Hold down a 21 kg battery in an indoor robot. The battery is 290 wide, 240 long and 194 high, and stands on a sheet tray. The tray's sides keep it from moving lengthways, but across its width it can slide out, which is how it is changed.

The tray has an M6 thread on each side, 165 from the battery's centre. Two carrying handles stand on top, running across the width, and leave 114 clear between them. The robot brakes lengthways at up to 3.2 m/s² when empty and rolls over 2 mm floor joints, and the battery must not creep or rattle. One technician has to free it with a hex key. A hundred a year are needed.

Braking pushes the battery against the tray's sides with only 21 x 3.2 = 67 N, so the strap's real work is to stop rattle and block the way out.

It is a bridge of 1.9 mm galvanised sheet, 40 wide, which passes easily between the handles. The legs stand 1.5 mm off the battery's sides, so the one on the open side keeps it from sliding out. Each leg turns outward into a foot with a 6.6 mm hole for the M6 screw.

The top runs 4 mm above the battery, and a 5 mm rubber strip is stuck under it. Screwing the feet down draws the legs 1 mm lower. That doesn't squeeze the whole strip by a fifth, which would take about 3 MPa x 0.2 x 260 x 40 = 6 kN: the thin top bows up 1 mm at some 70 N, even with its ends held stiffly. So the rubber is squeezed only near the legs, where it presses the battery onto its tray with at least 50 N on each side. That is enough against rattle, as a robot that drops off a floor joint falls at 1 g at most, and the battery's own weight follows it that far. A battery that is lower than drawn is still pressed as long as it is less than 1 mm low.

Galvanised sheet needs no coating after cutting and bending. Two screws out, and the strap lifts off.

CAD program (CadQuery, mm):

```python
"""Battery strap, drawn in its place in the robot.

The origin is on the floor at the robot's centre, x runs across the battery's width and z up.
The battery's centre is at x = 0, y = 150, and the tray's top, on which battery and feet stand, at z = 259.9.
"""

import cadquery as cq

SHEET = 1.9
BEND_R = 2  # inside radius
CLEAR = {3: 3.4, 4: 4.5, 5: 5.5, 6: 6.6, 8: 9}  # clearance holes
BATTERY_W = 290
BATTERY_H = 194
BATTERY_Y = 150
CRADLE_Z = 258
BATTERY_Z = CRADLE_Z + SHEET
BATTERY_TOP = BATTERY_Z + BATTERY_H
STRAP_W = 40
STRAP_SCREW_X = 165
STRAP_GAP = 4
SIDES = (1, -1)

x, tip, top = BATTERY_W / 2 + 1.5, STRAP_SCREW_X + 12, BATTERY_TOP + STRAP_GAP

half = [
    (x, top),
    (x, BATTERY_Z),
    (tip, BATTERY_Z),
    (tip, BATTERY_Z + SHEET),
    (x + SHEET, BATTERY_Z + SHEET),
    (x + SHEET, top + SHEET),
]
section = half + [(-px, pz) for px, pz in reversed(half)]


def at_bend(edge):
    """True for edges that are not at the tips of the feet."""
    return abs(edge.Center().x) < tip - 1


strap = (
    cq.Workplane("XZ", origin=(0, BATTERY_Y, 0))
    .polyline(section)
    .close()
    .extrude(STRAP_W / 2, both=True)
)

# insides of the bends, then their outsides
strap = strap.edges("|Y and (not (<Z or >Z))").filter(at_bend).fillet(BEND_R)
strap = strap.edges("|Y and (<Z or >Z)").filter(at_bend).fillet(BEND_R + SHEET)

# screw holes, from the top of the feet down
strap = (
    strap.copyWorkplane(cq.Workplane("XY", origin=(0, BATTERY_Y, BATTERY_Z + SHEET)))
    .pushPoints([(s * STRAP_SCREW_X, 0) for s in SIDES])
    .hole(CLEAR[6], 16)
)

result = strap
```
